A robot's motor cables run up the side of its upper arm in a 42 mm sleeve, then arch over the elbow. This part holds the sleeve's last stretch before the arch.

Datum: the lower of two bosses on the arm, x forward, z up the arm.

- The bosses have M6 threads at (0, 0) and (72, 18), in one plane.
- Three straps cross the sleeve, each 24 mm wide with two M6 screws. The screws are at (−8, 54) and (80, 54); (−8, 81) and (80, 81); (−17, 134) and (69, 152).
- The straps lie flat on this part, and their screws go in from the same side.
- Up to z = 60 a sheet-metal saddle stands astride this part. Its legs leave x = −21 to 93 free.
- The sleeve pulls with up to 50 N as the elbow moves.
- Indoors, with weld spatter about. 1,500 a year.

Everything here lies in one plane, so a flat plate does the job with no bends. It is laser-cut from 4 mm S235, tumbled and painted.

The straps' screws set the thickness: 4 mm gives an M6 thread four turns, enough for a 50 N pull, and saves loose nuts behind the plate. The two arm screws pass through 6.6 mm holes.

The outline follows the screws. It is 110 mm wide along the two level straps, which leaves 11 mm from thread centre to edge, and at least 2 mm to the saddle's leg on either side. Towards the top it leans over with the third strap, which sits at 12° where the cables begin to turn. Overall it is about 182 mm high and 124 mm wide. The corners are rounded to 6 mm, so none is sharp beside the cable sleeve.

The model, in CadQuery:

```python
"""Elbow stay. Its x and y are the brief's x and z, and the brief's datum is at (4, 896). The face at z = 4 lies on the bosses, and the straps lie on z = 0."""

import math
import cadquery as cq

CLEAR = {3: 3.4, 4: 4.5, 5: 5.5, 6: 6.6, 8: 9, 10: 11, 12: 13.5, 16: 17.5, 20: 24}

DRESS_X = 40  # x of the sleeve's line
ELBOW_STAY_HOLES = [(76, 914), (4, 896)]

STRAP_SPAN = 44
ELBOW_STRAPS = [(DRESS_X, 950, 0), (DRESS_X, 977, 0), (30, 1039, -12)]

T = 4
EDGE = [(95, 886), (95, 1000), (80, 1068), (-29, 1045), (-15, 980), (-15, 886)]

threads = [
    (x + s * STRAP_SPAN * math.cos(math.radians(-lean)), z + s * STRAP_SPAN * math.sin(math.radians(-lean)))
    for x, z, lean in ELBOW_STRAPS
    for s in (1, -1)
]

plate = cq.Workplane("XY").polyline(EDGE).close().extrude(T).edges("|Z").fillet(6)

result = (
    plate
    .cut(cq.Workplane("XY").pushPoints(ELBOW_STAY_HOLES).circle(CLEAR[6] / 2).extrude(T))
    .cut(cq.Workplane("XY").pushPoints(threads).circle(6 / 2).extrude(T))
)
```
